Under the crawler a two-armed water-jet rotor spins at up to 300 rpm. I need the hood that carries it and keeps the spray in; 20 a year.

Take the underside of the two cross frames as zero, downward positive, with the rotor's axis as centre. The frames offer M6 threads at (±152, ±60). The rotor's swivel stands on top of the hood, on a flange 72 across with four M5 on a 58 circle, and its 20 mm spindle passes down through. The rotor sweeps 345 across, between 6 and 51. The wall to be cleaned is at 86, and the hood must stay at least 30 from it.

The jets push the rotor up with 136 N, and it drags round with up to 10 N m. Everything is in sea water, and no air may stay trapped when the robot is launched.

A round hood at 20 a year suits spinning: one mandrel, no press tool. I use 5052-H32, which forms well and stands sea water once anodised.

The sheet is 2 mm. The flat top carries the swivel, and the turned-down rim stiffens it. The side opens from 188 to 200 mm radius over its height, about 13 degrees, so the piece comes off the mandrel, and the rotor keeps more than 15 mm of room. The rim ends at 51, level with the nozzles, which leaves 35 to the wall.

A 30 mm centre hole clears the spindle. Six 12 mm vents on a 110 radius let the air out at launch. The cut edges of rim and vents are broken by 0.3 on both faces before anodising, because hands reach in here to change nozzles. With only the vents' upper edges broken, both edges of the rim and the vents' lower edges would stay sharp, just where the hands go.

The model, in OpenSCAD:

```openscad
// Shroud.

$fn = 96;

CLEARANCE_5 = 5.5;
CLEARANCE_6 = 6.6;
EDGE_BREAK = 0.3;  // the chamfer on both edges of the rim and of each vent
CROSS_X = 152;
SHROUD_T = 2;
SHROUD_R = 200;
SHROUD_H = 51;
SHROUD_HOLE = 30;
SHROUD_SCREW_Y = 60;
SHROUD_BEND_X = SHROUD_R - 12;
SHROUD_BEND_R = 12;  // inner radius of the bend
VENT_R = 110;
VENT_D = 12;
SWIVEL_SCREW_R = 29;
SIDES = [-1, 1];
eps = 0.01;

function arc(centre, r, start, end, steps = 32) =
    [for (k = [0 : steps]) let (a = start + (end - start) * k / steps) centre + r * [cos(a), sin(a)]];

module circle_of(radius, count, start = 0) {
    for (k = [0 : count - 1])
        rotate(start + 360 * k / count) translate([radius, 0]) children();
}

// The section of the bent sheet, as (radius, z); z runs down.
module shroud_section() {
    slope = atan2(SHROUD_H - SHROUD_T / 2, SHROUD_R - SHROUD_BEND_X);
    way = [cos(slope), sin(slope)];
    across = [-sin(slope), cos(slope)];
    rim = [SHROUD_R, SHROUD_H];
    half = SHROUD_T / 2;
    centre = [SHROUD_BEND_X - (SHROUD_BEND_R + half) * tan(slope / 2), SHROUD_BEND_R + SHROUD_T];

    polygon(concat(
        [[SHROUD_HOLE / 2, 0]],
        arc(centre, SHROUD_BEND_R + SHROUD_T, -90, slope - 90),
        [
            rim - half * across - EDGE_BREAK * way,
            rim - (half - EDGE_BREAK) * across,
            rim + (half - EDGE_BREAK) * across,
            rim + half * across - EDGE_BREAK * way
        ],
        arc(centre, SHROUD_BEND_R, slope - 90, -90),
        [[SHROUD_HOLE / 2, SHROUD_T]]
    ));
}

module clear(d) {
    translate([0, 0, -1]) cylinder(h = SHROUD_T + 2, d = d);
}

// A through hole with both edges broken.
module vent() {
    r = VENT_D / 2;
    wide = r + EDGE_BREAK + eps;
    rotate_extrude()
        polygon([
            [0, -eps], [wide, -eps], [r, EDGE_BREAK],
            [r, SHROUD_T - EDGE_BREAK], [wide, SHROUD_T + eps], [0, SHROUD_T + eps]
        ]);
}

difference() {
    rotate_extrude($fn = 384) shroud_section();

    for (end = SIDES, side = SIDES)
        translate([end * CROSS_X, side * SHROUD_SCREW_Y, 0]) clear(CLEARANCE_6);
    circle_of(SWIVEL_SCREW_R, 4, 45) clear(CLEARANCE_5);
    circle_of(VENT_R, 6, 30) vent();  // they let the air out at launch
}
```
